- Needed: 2,000 a year, for the neck of a small indoor robot.
- Job: hide the horn of the servo that turns the head, and the foot of the bracket that stands on it. It turns with them, 90 degrees each way.
- Datum: the horn's upper face, on the shaft axis.
- Below: the horn is 17 x 5.5 mm, with two M2 threads 12 mm apart and a screw head up to 4 mm across in the middle. Its hub, 7.2 mm across, reaches 3.9 mm down. The servo's fixed housing begins 4.2 mm down.
- Above: the bracket's foot is 9.6 mm wide. It runs from 9.5 mm on one side of the axis to 12 mm on the other, where it turns upward. From 8 mm above the datum it grows wider.
- Around: the body's neck opening leaves a turning radius of 15 mm.
- Load: the bracket's screws pass through it into the horn; the head weighs about 50 g.

The collar is an oblong sleeve with a floor across it. The floor, 1.2 mm thick, lies between horn and bracket, so the bracket's own two screws clamp it and it needs none itself. Two 2.3 mm holes let them through, and a 4.4 mm eye clears the middle screw's head.

Above the floor, a recess of 24.3 x 10.2 mm takes the bracket's foot with 0.15 mm to spare at the upright. The rim stops at 8 mm, where the bracket widens. Below, a skirt covers the horn down to 3.9 mm, as deep as its hub reaches, and runs 0.3 mm clear of the fixed housing. A skirt of 4.2 mm would end level with the housing, leave no running gap and rub when the head turns.

Moulded ABS suits such a thin trim piece. Both pockets taper outward from the floor, so the two mould halves core them without slides. The walls are 1.25 to 1.45 mm along the sides, 1.1 mm at the rim's corners and 2.2 mm at the skirt's.

The part in CadQuery (millimetres):

```python
"""Neck collar. z = 0 is the pan horn's face; the neck bracket clamps its floor."""

import cadquery as cq

THIN_WALL = 1.2
M2_CLEAR = 2.3
SMALL_HORN_HOLES = [(-6, 0), (6, 0)]
SMALL_HORN_EYE = 4.4
COLLAR_SKIRT = 3.9  # as deep as the horn's hub, and 0.3 clear of the servo's housing


def drafted(length, width, radius, z0, z1, degrees=1):
    """A prism that has the rounded outline at z0 and narrows toward z1."""
    outline = cq.Sketch().rect(length, width).vertices().fillet(radius)
    return cq.Workplane("XY", origin=(0, 0, z0)).placeSketch(outline).extrude(z1 - z0, taper=degrees)


def collar_pocket():
    return drafted(24.4, 10.4, 3, -COLLAR_SKIRT, 0)


result = (
    drafted(27.2, 13.2, 2.5, -COLLAR_SKIRT, 8, 0.6)
    .cut(collar_pocket())
    .cut(drafted(24.3, 10.2, 0.6, THIN_WALL, 9, -0.6))
    .copyWorkplane(cq.Workplane("XY", origin=(0, 0, THIN_WALL)))
    .pushPoints(SMALL_HORN_HOLES)
    .hole(M2_CLEAR)
    .pushPoints([(0, 0)])
    .hole(SMALL_HORN_EYE)
)
```
